Design the sheet for a brushless motor's rotor core. 160 of them make a core 80 mm long, so we use 480,000 a year.

The core is pressed on a shaft that is knurled to 24.05 mm. Eight poles of arc magnets are bonded round it, each 3 mm thick and 32.5 degrees wide, with an inner radius of 26.1 mm. They need locating evenly while the adhesive sets. The rear half of the core is turned 7.5 degrees against the front half, using the same sheet. The rotor runs at 2,000 rpm inside a stator with 12 slots. Keep it light where the magnetic field doesn't need the steel.

At 480,000 a year the sheet is stamped in a progressive die. Twelve slots pass each point of the rotor 400 times a second, so the steel is thin: M400-50A, 0.5 mm, phosphated to insulate each sheet from the next.

The outside radius is 26.1 mm, to match the magnets. Between neighbouring magnets there is a gap of 12.5 degrees, or 5.7 mm. Eight nibs, 5.4 mm wide and 0.6 mm high, stand in these gaps and space the magnets without a jig.

The bore is 24 mm, a press of 0.05 mm on the shaft's knurl. Eight 6 mm holes lie behind the middles of the poles, where the flux parts to either side and least of it runs round the core. They take about 140 g out of the stack and leave 4.6 mm of steel under the magnets.

The model, in CadQuery:

```python
"""Rotor lamination."""

import cadquery as cq

STATOR_BORE = 60
POLES = 8
LAMINATION = 0.5
AIR_GAP = 0.6
SLEEVE = 0.3
MAGNET = 3
ROTOR_R = STATOR_BORE / 2 - AIR_GAP
CORE_R = ROTOR_R - SLEEVE - MAGNET
CORE_BORE, CORE_HOLES, NIB = 24, (18.5, 6), (5.4, 0.6)  # holes: radius, diameter; nibs between the magnets: width, height

lamination = (
    cq.Workplane("XY")
    .circle(CORE_R)
    .circle(CORE_BORE / 2)
    .extrude(LAMINATION)
    .polarArray(CORE_R, 180 / POLES, 360, POLES)
    .rect(2 * NIB[1], NIB[0])
    .extrude(LAMINATION)
    .polarArray(CORE_HOLES[0], 0, 360, POLES)
    .circle(CORE_HOLES[1] / 2)
    .cutBlind(LAMINATION)
)

result = lamination
```
